A robotic mower's IPX6 chassis needs its upper half, 60,000 a year, in sun and rain; positions are x/y from the axle's middle (left and rear positive) and z from the ground, in mm. It closes a tub at z 144 whose rim has its corners, rounded by 28, 40, 40, 30 and 20, at ±118/105, ±118/−70, ±100/−105, ±100/−250 and ±62/−300, with 4 mm cord in a groove 6 deep just outside it and screws at ±60/114.5, ±127.5/62, ±127.5/−48, ±109.5/−130, ±109.5/−195, ±88.6/−280.7 and ±45/−309.5. It carries the outer shell on 8 mm sprung plungers that rise 10, at ±136/30, z 171 and ±124/−226, z 150, each taking 40 N sideways in a bump, a 20 mm height spindle at 0/−185, a satellite receiver at 0/−70 and five keys between y 10 and 44, both at z 214, a stop bar sinking 5 on guides at ±61/78, and three small boards inside. A bonded rubber mat covers the keys, a bonded pane in its front edge covers three lamps at 0/0.5 and ±6/0.5, and a gasketed cap, screwed from inside at ±32/−40 and ±28/−100, covers the receiver. The lid also steadies the main board's top edge, 1.6 thick at y 84 and z 158, passes the camera's lead at 74/−250, and holds a vent at 78/−150 and the leaf that clicks in the spindle's knob, on screws at 34.6/−156 and 34.6/−214. A bump pushes the shell up to 8 back, until its well round that knob, 86 wide inside, meets the lid.

The console is in full sun, so the lid is moulded in ASA, with 4 mm walls. It is a low vault at z 168 with humps only where something needs height: the console at 214, the spindle's dome at 180 and the stop bar's platform at 182.

A tongue under the flange presses the cord from 4 to 2.7 mm. The plungers' bores are open to the weather, so their towers stand on ears outside the seal. Two splayed braces carry each tower's 40 N into the vault. Inside a tower, a narrow guide holds the plunger and a step stops it after 10 mm.

The spindle runs in a tall boss with a cone at its mouth, which leads the O-ring in. Bosses for the three small boards hang from the ceiling with blind screw holes, so the boards add no leak. Two ribs stop the bar after its 5 mm.

The model, in CadQuery:

```python
"""Lid."""

import math
import cadquery as cq

CORNER_R = 1.5
CONSOLE_Z = 214
BAR_Y, BAR_FOOT = 78, 196
KEYPAD, KEYPAD_RIM = [(50, 54, 4), (55.6, -11, 4)], 1.8
LAMP_WINDOW, LAMPS = [(22, 3, 4), (31, -9, 0.5)], [(6, 0.5), (0, 0.5), (-6, 0.5)]
KEYS = [(17, 36, 30, 15), (-17, 36, 30, 15), (26, 18, 15, 15), (0, 18, 30, 15), (-26, 18, 15, 15)]  # x, y, width, depth
SHELL_LIFT = 10
BUMPER = (-3, 8)  # the shell gives so far forward and rearward
POSTS = [(136, 30, 171), (124, -226, 150)]
DISC_Y, KNOB_WELL_Z, KNOB_WELL = -185, 194, 86
WALL = 4
RIM_Z = 144
FLANGE = 3
LID_Z = 168
CEILING = LID_Z - WALL
TUB = [(118, 105, 28), (118, -70, 40), (100, -105, 40), (100, -250, 30), (62, -300, 20)]
CORD, GROOVE_Z, LIP = 4, 138, 6.6
LID_SCREWS = [(60, 114.5), (127.5, 62), (127.5, -48), (109.5, -130), (109.5, -195), (88.6, -280.7), (45, -309.5)]
LUG = 9
PILOT, SMALL_PILOT = 3.2, 2.3  # for thread-forming screws of 3.9 and 2.9
BOARD_Y, BOARD_Z, BOARD, BOARD_STAY, LAMINATE = 84, 80, (190, 78), 32, 1.6
CONSOLE = [(50.5, 55, 4), (56.6, -12, 60), (47.3, -121, 17)]
KEY_BOARD_Z = 204
KEY_BOARD_SCREWS = [(40, 45), (13, 5)]
SENSOR_BOARD_Z = 159.5
SENSOR_SCREWS = [(17, -281), (78, 27)]  # nose, tail
CAP_SCREWS = [(32, -40), (28, -100)]
LEAD_HOLE = (0, -36)
PLATFORM_Z = 182
BAR_POST = (61, BAR_Y)
BAR_GUIDE = (188, 203)
BAR_TRAVEL = 5
CAMERA_GROMMET = (74, -250)
GROMMET_HOLE = 16
VENT = (78, -150)
PLUNGER = 8
POST_GUIDE = 14
POST_SPRING = 20
TOWER_LENGTH = 38
DOME_Z = 180
JOURNAL = 20
JOURNAL_TOP = 189
DETENT_SCREW = (34.6, 29)


def tan(degrees):
    return math.tan(math.radians(degrees))


def both(half):
    """A left half and its mirror image."""
    return list(half) + [(-p[0], *p[1:]) for p in reversed(half) if p[0]]


def rectangle(x0, x1, y0, y1, r=0):
    return [(x0, y0, r), (x1, y0, r), (x1, y1, r), (x0, y1, r)]


def outline(corners, z=0, grow=0):
    """The closed wire through corners (x, y, radius) at height z, grown outward."""
    points, count = [cq.Vector(c[0], c[1], z) for c in corners], len(corners)
    sense = math.copysign(1, sum(points[k - 1].cross(points[k]).z for k in range(count)))
    ways = [(points[k] - points[k - 1]).normalized() for k in range(count)]
    runs = []
    for k, corner in enumerate(corners):
        a, b = ways[k], ways[(k + 1) % count]
        out = cq.Vector(a.y + b.y, -a.x - b.x, 0) * (sense / (1 + a.dot(b)))
        point, turn = points[k] + out * grow, math.atan2(a.cross(b).z * sense, a.dot(b))
        if len(corner) > 2 and corner[2] and abs(turn) > 1e-4:
            r = max(corner[2] + math.copysign(1, turn) * grow, 0.4)
            leg = r * math.tan(abs(turn) / 2)
            runs.append((point - a * leg, point + (b - a).normalized() * (r / math.cos(turn / 2) - r), point + b * leg))
        else:
            runs.append((point,))
    edges = []
    for run, following in zip(runs, runs[1:] + runs[:1]):
        edges += [cq.Edge.makeThreePointArc(*run)] if len(run) > 1 else []
        edges.append(cq.Edge.makeLine(run[-1], following[0]))
    return cq.Wire.assembleEdges(edges)


def prism(corners, z0, z1, grow, draft):
    """The outline from z0 to z1, narrowing toward z1 by the draft angle."""
    return cq.Solid.makeLoft([outline(corners, z0, grow), outline(corners, z1, grow - abs(z1 - z0) * tan(draft))], True)


def turned(profile, x, y):
    """The profile of corners (r, z), turned about the upright axis at x, y."""
    return cq.Workplane("XZ", origin=(x, y, 0)).polyline(profile).close().revolve(360, (0, 0, 0), (0, 1, 0)).solids().val()


def pin(x, y, z0, z1, d, draft=0):
    """A round of diameter d at z0 that narrows toward z1."""
    return turned([(0, z0), (d / 2, z0), (d / 2 - abs(z1 - z0) * tan(draft), z1), (0, z1)], x, y)


def rib(a, b, z0, z1, thick, draft=0.5):
    """A rib from a to b that stands on z0."""
    (x0, y0), (x1, y1) = a, b
    length = math.hypot(x1 - x0, y1 - y0)
    straight = prism(rectangle(0, length, -thick / 2, thick / 2), z0, z1, 0, draft)
    return straight.rotate(cq.Vector(0, 0, 0), cq.Vector(0, 0, 1), math.degrees(math.atan2(y1 - y0, x1 - x0))).translate(cq.Vector(x0, y0, 0))


def pairs(places):
    """Each place on the left and on the right."""
    return [(side * p[0], *p[1:]) for p in places for side in (1, -1)]


def group(shapes):
    """Several solids on one stack."""
    return cq.Workplane().add(list(shapes))


def sharp_edges(solid, inside):
    """The edges of a solid at which two faces meet in an inside corner, or in an outside one."""
    edges = []
    for edge in solid.Edges():
        faces = edge.ancestors(solid, "Face").Faces()
        if len(faces) != 2:
            continue
        middle = edge.positionAt(0.5)
        one, other = [face.normalAt(middle).normalized() for face in faces]
        # A step out of one face and behind the other stays in the material only at an inside corner
        if one.cross(other).Length > 0.3 and solid.isInside(middle + (one - other) * 0.05) == inside:
            edges.append(edge)
    return edges


def rounded(room, r, mouth):
    """The room of a pocket with its corners rounded, but for those at the height of its mouth."""
    return room.fillet(r, [edge for edge in sharp_edges(room, False) if abs(edge.positionAt(0.5).z - mouth) > 0.01])


def fillet_inside(body, z0, z1, r):
    """Round the inside corners whose middles lie between z0 and z1."""
    edges = [edge for edge in sharp_edges(body.solids().val(), True) if z0 <= edge.positionAt(0.5).z <= z1]
    return body.newObject(edges).fillet(r)


def band(z0, z1, middle, width, draft):
    """A ring that follows the tub's rim, so far outside its wall, and thins toward z1."""
    return prism(both(TUB), z0, z1, middle + width / 2, draft).cut(prism(both(TUB), z0, z1, middle - width / 2, -draft))


def lid_form(depth):
    """The lid's vault, the dome over the cutting unit, the console, and the stop bar's platform."""
    vault = cq.Workplane(obj=prism(both(TUB), RIM_Z - depth, LID_Z - depth, -0.9 * depth, 6))
    vault = vault.faces(">Z").edges().fillet(5.5 - depth)
    console = [(x, y, max(r, depth + CORNER_R + 0.5)) for x, y, r in CONSOLE]
    humps = [pin(0, DISC_Y, DOME_Z - depth, CEILING - 5, 2 * (53 - depth), -5), prism(both(console), CONSOLE_Z - depth, CEILING - 5, -depth, -1),
             prism(rectangle(-71, 71, 40, 95, 10), PLATFORM_Z - depth, CEILING - 5, -depth, -2)]
    return vault.union(group(rounded(hump, CORNER_R, CEILING - 5) if depth else hump for hump in humps))


def detent_screws():
    return [(DETENT_SCREW[0], DISC_Y + side * DETENT_SCREW[1]) for side in (1, -1)]


def tower_bore(x, y, top):
    """The plunger's guide, its spring's room, and the step that its washer meets; the washer never leaves the bore."""
    seat, r = top - POST_GUIDE, PLUNGER / 2
    step, foot = seat - POST_SPRING + SHELL_LIFT, top - TOWER_LENGTH
    return turned([(0, foot), (7.2, foot), (6.65, foot + 1), (6.5, step), (5.5, step), (5.4, seat), (r + 0.3, seat), (r + 0.15, top), (0, top)], x, y)


lid = lid_form(0).union(group([prism(both(TUB), RIM_Z, RIM_Z + FLANGE, LIP, 1), band(RIM_Z, GROOVE_Z + 0.68 * CORD, CORD / 2, 2.2, 2)]))
lid = fillet_inside(lid, RIM_Z + 1, CONSOLE_Z, CORNER_R)
lid = fillet_inside(lid, RIM_Z - 1, RIM_Z + 1, 0.8)
lid = lid.union(group(pin(x, y, RIM_Z, RIM_Z + FLANGE, LUG + 1, 1) for x, y in pairs(LID_SCREWS)))

# Towers for the shell's posts, on ears outside the seal
for (x, y, top), wall in zip(POSTS, (TUB[0][0], TUB[3][0])):
    for side in (1, -1):
        lid = lid.union(group([
            prism([(side * (wall + 2), y + 19), (side * (x + 11), y + 10, 8), (side * (x + 11), y - 10, 8), (side * (wall + 2), y - 19)], RIM_Z, RIM_Z + FLANGE, 0, 1),
            pin(side * x, y, RIM_Z, top, 19.2, 2), pin(side * x, y, RIM_Z, top - TOWER_LENGTH, 19.2, 0.6)]))
        # Two splayed braces take a bump to the vault
        shoulder = min(top - 1, LID_Z - 7)
        slope = (
            cq.Workplane("XZ", origin=(0, y + 30, 0))
            .polyline([(side * (wall - 9), RIM_Z), (side * (wall - 9), LID_Z - 6), (side * (wall - 2), LID_Z - 6),
                       (side * (x - 9), shoulder), (side * x, shoulder), (side * x, RIM_Z)])
            .close()
            .extrude(60)
            .val()
        )
        lid = lid.union(group(rib((side * (wall - 4), y + way * 16), (side * (x - 4), y + way * 4), RIM_Z, LID_Z, 2.8).intersect(slope) for way in (1, -1)))

# Two ribs ahead of the console, which the shell's knob well meets at the end of the bumper's travel
buffer_y = DISC_Y + math.sqrt((KNOB_WELL / 2 + 2.75) ** 2 - 8.8 ** 2) + BUMPER[1]
lid = lid.union(group(rib((x, CONSOLE[-1][1] + 2), (x, buffer_y - 0.3), CEILING, KNOB_WELL_Z + 9, 3) for x in (10, -10)))
relief = pin(0, LAMP_WINDOW[-1][1] + 7.2, CONSOLE_Z, CONSOLE_Z + 1.2, 16, -10)  # the keypad's rim clears the scar of the lamp window's gate
lid = lid.union(group([prism(both(KEYPAD), CONSOLE_Z, CONSOLE_Z + 1.2, 0, 10).cut(prism(both(KEYPAD), CONSOLE_Z, CONSOLE_Z + 1.2, -KEYPAD_RIM, -10), relief)]))

# Bearing of the height spindle, and the stop bar's posts and end stops
lid = lid.union(group([pin(0, DISC_Y, DOME_Z, JOURNAL_TOP, JOURNAL + 6.4, 1), *(pin(x, y, DOME_Z, DOME_Z + 0.5, 7) for x, y in detent_screws())]))
lid = lid.union(group(pin(x, y, BAR_GUIDE[1], PLATFORM_Z, 7.8, -0.5) for x, y in pairs([BAR_POST])))
lid = lid.union(group(rib((x, 54), (x, 94.5), PLATFORM_Z, BAR_FOOT - BAR_TRAVEL, 2.4) for x in (38, -38)))

# Hollow it, leaving the bosses of the small boards and the forks that hold the main board
hanging = [pin(x, y, KEY_BOARD_Z, CONSOLE_Z, 6, -1) for x, y in pairs(KEY_BOARD_SCREWS)] + [pin(x, y, SENSOR_BOARD_Z, LID_Z, 6, -1) for x, y in pairs(SENSOR_SCREWS)]
hanging += [pin(x, y, DOME_Z - 8, DOME_Z, 6, -1) for x, y in detent_screws()]
top = BOARD_Z + BOARD[1]
jaw = [(LAMINATE / 2 + 0.1, top + 0.5), (LAMINATE / 2 + 0.15, top - 2.5), (4.2, top - 8)]  # its mouth finds the board within 3 each way
notch = cq.Workplane("YZ", origin=(-50, 0, 0)).polyline([(BOARD_Y + y, z) for y, z in both(jaw)]).close().extrude(100).val()
hanging += [rib((x, BOARD_Y - 6), (x, 104), PLATFORM_Z, top - 7.5, 2.6).cut(notch) for x in (BOARD_STAY, -BOARD_STAY)]
lid = lid.cut(lid_form(WALL).cut(group(hanging)))

holes = [pin(x, y, RIM_Z, RIM_Z + FLANGE, 4.4) for x, y in pairs(LID_SCREWS)] + [tower_bore(*post) for post in pairs(POSTS)]
holes += [pin(0, DISC_Y, DOME_Z - WALL, DOME_Z - 0.5, JOURNAL + 2.6, 20)]  # leads the spindle and its O-ring in
holes += [pin(0, DISC_Y, DOME_Z - WALL, JOURNAL_TOP, JOURNAL + 0.45, 0.5), *(pin(x, y, DOME_Z + 0.5, DOME_Z - 6.2, SMALL_PILOT, 0.5) for x, y in detent_screws())]
holes += [pin(x, y, z0, z1, PILOT, 0.5) for x, y in pairs([BAR_POST]) for z0, z1 in ((BAR_GUIDE[1], PLATFORM_Z + 7.5), (PLATFORM_Z - WALL, PLATFORM_Z + 5))]
holes += [pin(x, y, z, z + 7, SMALL_PILOT, 0.5) for places, z in ((KEY_BOARD_SCREWS, KEY_BOARD_Z), (SENSOR_SCREWS, SENSOR_BOARD_Z)) for x, y in pairs(places)]
holes += [pin(x, y, CONSOLE_Z - WALL, CONSOLE_Z, d, 1) for places, d in ((pairs(CAP_SCREWS), 4.5), ([LEAD_HOLE], 10), (LAMPS, 2.8)) for x, y in places]
holes += [prism(rectangle(x - w / 2 + 1.5, x + w / 2 - 1.5, y - d / 2 + 1, y + d / 2 - 1, 2), CONSOLE_Z - WALL, CONSOLE_Z, 0, 1) for x, y, w, d in KEYS]
holes += [pin(*CAMERA_GROMMET, CEILING, LID_Z, GROMMET_HOLE + 0.1, 0.7), pin(*VENT, CEILING, LID_Z, 9.1, 0.7)]
lid = lid.cut(group(holes))

result = lid
```
